- Lower half of a palm-sized quadcopter's body. It holds the battery pack, closes in four motors and carries a camera box.
- Datum: centre of the motors, on the joint with the upper half; X right, Y forward, Z up; R outward on the 45 degree diagonals. All in mm.
- Upper half: 1.4 x 5 screws at R 60, 7.5 to either side, and at R 30.8, where its 3.1 bosses end at Z -3.5.
- Motors: 7 across at R 60, tails at Z -6.4, each on a rubber foot 2.5 high, pressed to 2.1; two 0.6 leads climb from each tail.
- Pack: 26 x 12.5 x 47, in from the rear, mid-height Z -10.05, rear face at Y -27.9; catch 8 wide, 0.9 deep, square face at Y -16.4; rebate 1.6 square along its upper left edge, from Y -19.9 forward.
- Battery plug: on a board in the upper half, centre X 4.5, body 6.4 wide, ears 9.6 wide, Y 20.4 to 21.4, Z -13.05 to -7.05; pushed with 11 N, and pulled as the pack leaves.
- Camera box: against Z -17.5, 1.4 x 5 screws at (±13.7, 21.2) and (-12.5, -11.3), the last through its floor, whose inner face is at Z -22.5. Its video board, top at Z -19.7, is held down at (±10.5, 12) and (±10.5, -6.4); the video lead, with a plug 6.6 wide, passes the bay's floor at X -6.6, by the pack's nose.
- Lights: a 3 mm LED in each arm at R 49.2, looking down, its flange seated at Z -2.
- Accessories: landing legs in oval sockets at R 30.8; propeller guards against Z -2.4 under the pods' tips, with 1.9 holes at R 66.6, 2.9 to either side.
- 200,000 a year; one side core allowed.

The pack decides this part. It needs a straight bay, open to the rear, and an open-and-shut mould cannot form a closed mouth there. I spend the one side core on it: a roofed mouth about 5 mm long with 1 degree of draft. Further in, the bay is open upward and the main core forms it.

Injection-moulded ABS suits the volume, with 1 mm walls. The bay is 26.4 mm wide and 12.9 high, which leaves the pack 0.2 mm a side. A window 9 mm wide in its floor takes the catch, and a key in the upper left corner refuses a pack that is turned over.

Two lips behind the plug's ears take the pull when the pack leaves; the bay's front wall takes the push.

Each motor stands in a tower with a 7.2 mm bore. A three-lobed opening in its floor locates the foot, and a channel on the inner side carries the leads up. Screw heads sit in wells with 1.1 mm of plastic under them.

The part in build123d (millimetres):

```python
"""Lower shell."""

import math
from functools import cache
from build123d import *

WALL = 1.0
RIB = 1.0
DRAFT = 0.6  # degrees
PLAY = 0.2  # a side, between mouldings that slide
SCREW_L = 5
POINT_ANGLE = 26.5
PILOT_D, CLEAR_D, BOSS_D, WELL_D = 1.1, 1.6, 3.1, 3.1
BOSS_CORE_D = 1.4  # hollows a boss behind its pilot
SEAT = 1.1  # plastic under a screw's head
TIP_ROOM = 0.55  # pilot beyond a screw's tip
ARMS = {"front right": 45, "front left": 135, "rear left": 225, "rear right": 315}
MOTOR_R = 60
POD_R = 9.5
NECK_R, NECK_HALF = 43, 5
WAIST, NOSE = 19.8, 23.3  # from the centre to the rim between two arms: sides and tail, front
WAIST_RUN, NOSE_RUN = 7.5, 14  # how far the rim runs straight on from there
LOWER_SKIN = dict(hub=9.5, arm=6.5, neck=3.6, flat=5.6)  # depths, and the radius of the pod's flat
UPPER_SKIN = dict(hub=7.5, arm=5.8, neck=5.4, flat=7)
BAND_W, BAND_RISE = 1.0, 0.15  # the band round each neck
POD_SCREW_T = 7.5
GUARD_AT, GUARD_D = (66.6, 2.9), 1.9  # holes for a propeller guard
GUARD_Z, GUARD_ANGLE = -2.4, 37
LIGHT_R = 49.2
LEG_R, LEG_Z, LEG_TIP, LEG_ROOT = 30.8, -11, (8.4, 4.6), (10.4, 6.2)  # oval sockets for landing legs
LEG_HEX, LEG_SEAT_Z = 3, -4.6  # the well in each, across its flats
TOWER_Z, TOWER_D, TOWER_DRAFT = -9.5, 9.7, 5
TOWER_MOUTH_D, LOBE_R, LOBE_W = 6.0, 3.7, 2.6
CHANNEL_R, CHANNEL_W = 6.2, 3.4  # the rib in which the motor leads climb
FOOT_FLANGE = 0.9
FOOT_PAD = 1.2
MOTOR_D = 7
MOTOR_TAIL_Z = TOWER_Z + WALL + FOOT_FLANGE + FOOT_PAD
LIGHT_D = 3.0
LIGHT_Z = -LOWER_SKIN["neck"] + WALL + 0.6  # the seat of its flange
PACK_W = 26
PACK_H = 12.5
PACK_L = 47
PACK_TAIL = 9  # stands out of the bay, so that thumb and finger pinch it over the latch's pad
KEY, KEY_Y = 1.6, 8  # a rebate along the upper left edge takes the bay's key
CATCH_Y = 11.5
CATCH_W = 8
CATCH_SLOT = (-0.15, 2.7)  # from the catch's square face
PLUG_X = 4.5
PLUG_W, PLUG_EARS, PLUG_L, EAR_T, EAR_HALF = 6.4, 9.6, 2.3, 1.0, 3
BAY_HALF, BAY_Z, BAY_REAR, BAY_FRONT = 14.3, -17.5, -18.9, 22.4
BAY_INNER = PACK_W / 2 + PLAY
FLOOR_Z = BAY_Z + WALL
PACK_Z = FLOOR_Z + PLAY + PACK_H / 2
CEILING_Z = PACK_Z + PACK_H / 2 + PLAY
PACK_REAR = BAY_REAR - PACK_TAIL
PLUG_Y = PACK_REAR + PACK_L
SIDE_WALL_Y = -15.3  # the side walls end here
ROOF_Y, MOUTH_DRAFT = -13, 1  # so far the mouth is a tunnel, which keeps the pack level as it goes in
LEDGE_X, LEDGE_Z, LEDGE_REAR, LEDGE_FRONT, LEDGE_EDGE = 16, -9.5, -21.8, 11.5, 0.7
BELLY_Z = -23.5
FRONT_SCREW = (13.7, 21.2)
REAR_LUG, LUG_W = (12.5, -11.3), 3.1
BOARD_T = 0.8
LINK_X = -6.6
VIDEO_Z = -20.5
VIDEO_PEGS, VIDEO_RESTS = ((10.5, -6.4), (-10.5, 12)), ((10.5, 12), (-10.5, -6.4))
VIDEO_TOP = VIDEO_Z + BOARD_T
CUT = Mode.SUBTRACT


def slope(height, draft=DRAFT):
    return abs(height) * math.tan(math.radians(draft))


def both(x, y):
    return (x, y), (-x, y)


def on_arms(along, across=0):
    """The same place on all four arms, X along the arm; both sides of it if across is given."""
    return [Rot(0, 0, angle) * Pos(along, side) for angle in ARMS.values() for side in sorted({across, -across})]


class Post(BasePartObject):
    """A round along Z: diameter d at its tip, wider at its root by the draft."""

    def __init__(self, d, root, tip, draft=DRAFT, mode=Mode.ADD):
        plane = Plane((0, 0, tip), x_dir=(1, 0, 0), z_dir=(0, 0, root - tip))
        height = abs(root - tip)
        solid = Solid.make_cone(d / 2, d / 2 + slope(height, draft), height, plane) if draft else Solid.make_cylinder(d / 2, height, plane)
        super().__init__(solid, mode=mode)


class Slab(BasePartObject):
    """A block along Z: it spans xs and ys at its tip, with round corners, and is larger at its root by the draft."""

    def __init__(self, xs, ys, root, tip, corner=0, draft=DRAFT, mode=Mode.ADD):
        wires = []
        for z, more in ((root, slope(root - tip, draft)), (tip, 0)):
            face = Face.make_rect(abs(xs[1] - xs[0]) + 2 * more, abs(ys[1] - ys[0]) + 2 * more, Plane((sum(xs) / 2, sum(ys) / 2, z)))
            wires.append((face.fillet_2d(corner + more, face.vertices()) if corner else face).outer_wire())
        super().__init__(Solid.make_loft(wires, ruled=True), mode=mode)


def span(width, middle=0):
    return middle - width / 2, middle + width / 2


def pilot(mouth, depth, point=0):
    """A screw's pilot hole with its lead-in, from the height mouth upward (downward for a negative depth); point: so much of its end is a cone."""
    way = math.copysign(1, depth)
    shoulder = mouth + depth - way * point
    with BuildPart() as hole:
        Post(PILOT_D, mouth, shoulder, draft=0.5)
        Post(PILOT_D, mouth, mouth + way * 0.25, draft=40)
        if point:
            Post(PILOT_D - 2 * slope(point, POINT_ANGLE), shoulder, mouth + depth, draft=POINT_ANGLE)
    return hole.part


def flank(rim, crest, heights):
    """A surface that rises steeply from the rim and rounds over to the crest; both are Bezier curves in plan."""
    columns = []
    for outer, inner, height in zip(map(Vector, rim), map(Vector, crest), heights):
        columns.append([outer + (inner - outer) * inward + Vector(0, 0, height * up) for inward, up in ((0, 0), (0.03, 0.55), (0.45, 1), (1, 1))])
    return Face.make_bezier_surface(columns)


def closed(faces, *levels):
    """The solid that these faces bound, with flat faces at the levels where they end."""
    for z in levels:
        edges = [e for f in faces for e in f.edges() if all(abs(e.position_at(t).Z - z) < 1e-6 for t in (0, 0.5, 1))]
        faces = faces + [Face(wire) for wire in Wire.combine(edges)]
    return Solid(Shell(faces))


def quarter(centre, a, b):
    """Bezier points of a quarter ellipse from across the axis to along it."""
    return [(centre, b), (centre + 0.552 * a, b), (centre + a, 0.552 * b), (centre + a, 0)]


@cache
def skin(side, wall=0.0):
    """Half of the X-shaped body, above the seam (side 1) or below it (-1); with wall, the room inside."""
    sizes = UPPER_SKIN if side > 0 else LOWER_SKIN
    hub, arm, neck = (side * (sizes[key] - wall) for key in ("hub", "arm", "neck"))
    pod, half, flat = POD_R - wall, NECK_HALF - wall, sizes["flat"] - wall / 3

    def root(waist, run):
        r, run = (waist - wall) / math.sqrt(2), run / math.sqrt(2)
        rim = [(r, r), (r + run, r - run), (28, half + 0.9), (NECK_R, half)]
        return flank(rim, [(0, 0), (0.5, 0), (30, 0), (NECK_R, 0)], [hub, hub, arm, neck])

    pod_faces = [
        flank([(NECK_R, half), (50.5 + wall / 2, half - 0.2), (53 + wall / 2, pod), (MOTOR_R, pod)], [(NECK_R, 0), (49, 0.8), (55, flat), (MOTOR_R, flat)], [neck] * 4),
        flank(quarter(MOTOR_R, pod, pod), quarter(MOTOR_R, flat, flat), [neck] * 4)]
    faces = []
    for angle in ARMS.values():
        for hand in (1, -1):
            hub_face = root(NOSE, NOSE_RUN) if angle + 45 * hand == 90 else root(WAIST, WAIST_RUN)
            faces += [(f if hand > 0 else f.mirror(Plane.XZ)).rotate(Axis.Z, angle) for f in (hub_face, *pod_faces)]
    return closed(faces, 0, neck)


def neck_band(side):
    height = side * ((UPPER_SKIN if side > 0 else LOWER_SKIN)["neck"] + BAND_RISE)
    half = NECK_HALF + BAND_RISE
    with BuildPart() as band:
        with BuildSketch(Plane.YZ):
            with BuildLine():
                for hand in (1, -1):
                    Bezier((hand * half, 0), (hand * 0.97 * half, 0.55 * height), (hand * 0.55 * half, height), (0, height))
                Line((-half, 0), (half, 0))
            make_face()
        extrude(amount=BAND_W / 2, both=True)
    return band.part


def trefoil(d, lobe_r, lobe_w):
    """The tower's mouth and the foot in it: a circle with three lobes, one toward the body."""
    with BuildSketch() as shape:
        with PolarLocations(0, 3, 180):
            Rectangle(lobe_r + 1, lobe_w, align=(Align.MIN, Align.CENTER))
        Circle(d / 2)
        Circle(lobe_r, mode=Mode.INTERSECT)
    return shape.sketch


def tower():
    """What stands under one pod, about the motor's axis."""
    pod_z = GUARD_Z + 0.2
    with BuildPart() as part:
        Post(TOWER_D, pod_z, TOWER_Z, TOWER_DRAFT)
        Slab((-CHANNEL_R, -3), span(CHANNEL_W), pod_z, TOWER_Z, corner=0.4, draft=TOWER_DRAFT)
        chamfer(part.edges().group_by(Axis.Z)[0], 0.2)
        extrude(Pos(0, 0, TOWER_Z) * trefoil(TOWER_MOUTH_D, LOBE_R, LOBE_W), amount=WALL, mode=CUT)
        with Locations((-CHANNEL_R + 1.1, 0)):
            Post(1.5, TOWER_Z, TOWER_Z + 0.15, draft=20, mode=CUT)  # round mark
    return part.part


def guard_sector(radius, z0, z1, more=0):
    """The flat at a pod's tip on which a propeller guard seats; more widens its angle."""
    reach = POD_R + 2
    with BuildPart() as sector:
        with BuildSketch(Plane.XY.offset(z0)):
            Polygon((0, 0), *((reach, y) for y in span(2 * slope(reach, GUARD_ANGLE + more))), align=None)
            Circle(radius, mode=Mode.INTERSECT)
        extrude(amount=z1 - z0)
    return sector.part


def leg_socket():
    with BuildPart() as leg:
        for z, (length, width) in ((-2, LEG_ROOT), (LEG_Z, LEG_TIP)):
            with BuildSketch(Plane.XY.offset(z)):
                Ellipse(length / 2, width / 2)
        loft()
        with BuildSketch(Plane.XY.offset(LEG_Z)):
            Ellipse(LEG_TIP[0] / 2 - 0.5, LEG_TIP[1] / 2 - 0.5)
        extrude(amount=0.35, mode=CUT)
    return leg.part


def leg_well():
    with BuildPart() as well:
        with BuildSketch(Plane.XY.offset(LEG_SEAT_Z)):
            RegularPolygon(LEG_HEX / 2, 6, major_radius=False)
        extrude(amount=LEG_Z - LEG_SEAT_Z, taper=-DRAFT)
    return well.part


def ledge(hand):
    """The rounded step along the bay's right side (hand 1) or its left (-1)."""
    with BuildPart() as step:
        Slab((hand * (BAY_INNER - 2), hand * LEDGE_X), (LEDGE_REAR, LEDGE_FRONT), CEILING_Z, LEDGE_Z, corner=1.6)
        fillet(step.edges().group_by(Axis.Z)[0], LEDGE_EDGE)
    return step.part


def bay_mouth(rear=-30):
    """The tunnel at the bay's rear, with the lead-in of its floor and the key in its upper left corner"""
    with BuildPart() as mouth:
        for y, drop in ((ROOF_Y, 0), (BAY_REAR + 0.8, 0), (BAY_REAR, 0.35), (rear, 0.35)):
            more = slope(y - ROOF_Y, MOUTH_DRAFT)
            with BuildSketch(Plane.XZ.offset(-y)):
                with Locations((0, FLOOR_Z - drop)):
                    Rectangle(2 * (BAY_INNER + more), CEILING_Z - FLOOR_Z + drop + more, align=(Align.CENTER, Align.MIN))
        loft(ruled=True)
        with BuildSketch(Plane.XZ.offset(-ROOF_Y)):
            with Locations((-BAY_INNER, CEILING_Z)):
                Rectangle(2 * KEY, 2 * KEY)
        extrude(amount=ROOF_Y - PACK_REAR - KEY_Y - 2 * PLAY, taper=MOUTH_DRAFT, mode=CUT)
    return mouth.part


@cache
def lower_shell_outside():
    """The solid body with all that is formed from below."""
    with BuildPart() as shell:
        add(skin(-1))
        with Locations(on_arms(NECK_R)):
            add(neck_band(-1))
        with Locations(on_arms(MOTOR_R)):
            add(guard_sector(POD_R + 1, GUARD_Z - 3, GUARD_Z), mode=CUT)
            add(guard_sector(POD_R - 0.15, GUARD_Z, 0))
            add(tower())
        with Locations(on_arms(LEG_R)):
            add(leg_socket())

        # battery bay: tail plate, ledges, box, and the bosses and lugs of the belly cover
        with BuildSketch(Plane.XY.offset(CEILING_Z)):
            with BuildLine():
                tail = ThreePointArc((-BAY_HALF, -22.7), (0, 0.4 - WAIST), (BAY_HALF, -22.7))
                Polyline(tail @ 1, (BAY_HALF, -14), (-BAY_HALF, -14), tail @ 0)
            make_face()
        extrude(amount=-CEILING_Z)
        for hand in (1, -1):
            add(ledge(hand))
        Slab(span(2 * BAY_HALF), (SIDE_WALL_Y, BAY_FRONT), 0, BAY_Z, corner=0.5)
        Slab(span(PACK_W), (BAY_REAR, 0), FLOOR_Z, BAY_Z, draft=0)
        with Locations(*both(*FRONT_SCREW)):
            Post(BOSS_D + 0.3, 0, BAY_Z)
            add(pilot(BAY_Z, SCREW_L - SEAT + TIP_ROOM), mode=CUT)
        with Locations(*both(*REAR_LUG)):
            Slab(span(LUG_W), span(LUG_W), BAY_Z, BELLY_Z + WALL, corner=0.4)
        with Locations(both(*REAR_LUG)[1]):
            add(pilot(BELLY_Z + WALL, SCREW_L - WALL + TIP_ROOM), mode=CUT)
        with Locations(*VIDEO_PEGS, *VIDEO_RESTS):
            Post(2.2, BAY_Z, VIDEO_TOP)  # these hold the video board down
        Slab(span(CATCH_W + 1), [PACK_REAR + CATCH_Y + y for y in CATCH_SLOT], BAY_Z - 1, FLOOR_Z + 0.5, mode=CUT)  # the pack's catch drops in here
        Slab(span(7.2, LINK_X), (18.2, BAY_FRONT - 1.1), BAY_Z - 1, FLOOR_Z + 0.5, corner=0.6, mode=CUT)  # way of the video lead

        # holes of the pods and arms
        with Locations(on_arms(MOTOR_R, POD_SCREW_T)):
            Post(WELL_D, -5, -SEAT, mode=CUT)
            Post(CLEAR_D, -SEAT, 0, mode=CUT)
        with Locations(on_arms(*GUARD_AT)):
            Post(GUARD_D, GUARD_Z, 0, mode=CUT)
        with Locations(on_arms(LIGHT_R)):
            Post(LIGHT_D + PLAY, -5, LIGHT_Z, mode=CUT)
            Post(LIGHT_D + PLAY, -LOWER_SKIN["neck"] - 0.2, -LOWER_SKIN["neck"] + 0.4, draft=35, mode=CUT)
        with Locations(on_arms(LEG_R)):
            add(leg_well(), mode=CUT)
            Post(CLEAR_D, LEG_SEAT_Z, LEG_SEAT_Z + SEAT, mode=CUT)
    return shell.part


@cache
def lower_shell_room():
    """The room inside, with bosses, seats and ribs left standing in it"""
    seat_z = TOWER_Z + WALL
    pod_floor = -LOWER_SKIN["neck"] + WALL
    with BuildPart() as room:
        add(skin(-1, WALL))
        Slab(span(2 * BAY_HALF + 0.3), (-30, ROOF_Y - 0.4), LEDGE_Z, CEILING_Z + WALL + 0.1, mode=CUT)  # walls and roof of the bay's mouth
        Slab(span(2 * (LEDGE_X - WALL)), (ROOF_Y - 0.6, LEDGE_FRONT - WALL), -1, LEDGE_Z + WALL, corner=0.8)
        Slab(span(2 * BAY_INNER), (ROOF_Y - 0.8, BAY_FRONT - WALL), 0, FLOOR_Z)
        with Locations(*both(*FRONT_SCREW)):
            Post(BOSS_D + 0.2, FLOOR_Z - 1, -3, mode=CUT)
            Post(BOSS_CORE_D, -2, BAY_Z + SCREW_L - SEAT + TIP_ROOM + WALL)
        with Locations(REAR_LUG):
            Post(BOSS_CORE_D, FLOOR_Z + 0.5, BELLY_Z + 2 * WALL)
        for hand in (1, -1):  # the battery plug's ears come down behind two lips, which take the pack's pull off the board
            lip, ear = PLUG_X + hand * (PLUG_W / 2 + PLAY), PLUG_X + hand * (PLUG_EARS / 2 + PLAY)
            Slab((lip, ear + hand * RIB), (PLUG_Y + 0.2, PLUG_Y + PLUG_L - EAR_T - 0.2), FLOOR_Z, PACK_Z + EAR_HALF, mode=CUT)
            Slab((ear, ear + hand * RIB), (PLUG_Y + 0.2, BAY_FRONT), FLOOR_Z, PACK_Z + EAR_HALF, mode=CUT)

        with Locations(on_arms(MOTOR_R)):
            add(guard_sector(POD_R, pod_floor - 1, 0, more=9), mode=CUT)
        with Locations(on_arms(MOTOR_R, POD_SCREW_T)):
            Post(WELL_D + 2 * WALL, pod_floor - 1, 0, mode=CUT)
        with Locations(on_arms(MOTOR_R)):
            Post(MOTOR_D + PLAY, MOTOR_TAIL_Z + 1.5, seat_z)
            Post(MOTOR_D + PLAY + 0.05, 0, MOTOR_TAIL_Z + 1, draft=8)
            Slab((WALL - CHANNEL_R, -2), span(CHANNEL_W - 2 * WALL), 0, seat_z + 0.3, corner=0.3, draft=3)
            Slab((WALL - CHANNEL_R, -2), span(CHANNEL_W - 2 * WALL), pod_floor + 0.5, pod_floor - 1.5, corner=0.3, draft=25)  # funnel for the leads
        with Locations(on_arms(LIGHT_R)):
            Post(LIGHT_D + 2 * WALL, pod_floor - 0.5, LIGHT_Z, mode=CUT)
        with Locations(on_arms(LEG_R)):
            Post(WELL_D + 2 * WALL, LEG_Z, LEG_SEAT_Z + SEAT + 1, mode=CUT)
            Post(BOSS_D + 0.1, LEG_SEAT_Z + SEAT + 1, LEG_SEAT_Z + SEAT, draft=8)  # takes the upper shell's boss
    return room.part


with BuildPart() as shell:
    add(lower_shell_outside())
    add(bay_mouth(), mode=CUT)
    add(lower_shell_room(), mode=CUT)

result = shell.part
```
